Fourteen cables and tubes climb through the middle of a robot's base joint, inside a hollow shaft of 29 mm bore that spins at about 5,000 rpm, and they must never touch it. A plate on the slowly turning side lies above the shaft, 10 mm thick, with a 27 mm hole on the axis and two M3 threads on a 35 mm circle. Measured down from the plate's top, the shaft, its pulley and the pulley's screws end at 78.5 mm. The lines twist by 170° each way and rub on whatever guides them; motor plugs of 12 × 6 mm must be drawn through one by one. One guide per arm makes 400 a year.

The guide hangs from the plate as a thin tube, so it turns with the cables' upper end and the fast shaft runs round it without contact.

The tube is 26.9 mm outside. It fits the plate's 27 mm hole, which centres it, and leaves 1.05 mm to the spinning bore. It reaches 80 mm down, 1.5 mm past the last turning screw head, so the lines can't touch the pulley either.

The bore is 25 mm, which leaves a wall of 0.95 mm and the most room for cables. A 12 × 6 mm plug measures 13.4 mm across its corners and passes easily. The upper mouth has a 1 mm chamfer, where the lines bend over the edge.

Acetal is slippery and needs no grease of its own. The outside is turned while the bar is still solid, because so thin a tube would give way under the tool. A 42 mm flange takes the two screws.

The part in CadQuery (millimetres):

```python
"""J1 sleeve."""

import cadquery as cq

CLEAR = 3.4  # M3 clearance
BORE = 29  # of the hollow shaft
SLEEVE_FLANGE, SLEEVE_D = 3, BORE - 2

# Lines a hollow input shaft, so that the cables don't rub on it.
d, top, length = SLEEVE_D, SLEEVE_FLANGE, 80

# (diameter, z) from the low end to the high end
outside = [
    (d - 0.5, -length),
    (d - 0.1, -length + 0.2),
    (d - 0.1, 0),
    (d + 15, 0),
    (d + 15, top - 0.3),
    (d + 14.4, top),
]
inside = [
    (d - 1.4, -length),
    (d - 2, -length + 0.3),
    (d - 2, top - 1),
    (d, top),
]

result = (
    cq.Workplane("XZ")
    .polyline([(dia / 2, z) for dia, z in outside + inside[::-1]])
    .close()
    .revolve(360, (0, 0), (0, 1))
    # screw holes
    .faces(">Z")
    .workplane(origin=(0, 0, 0))
    .polarArray((d + 8) / 2, 90, 360, 2)
    .hole(CLEAR)
)
```
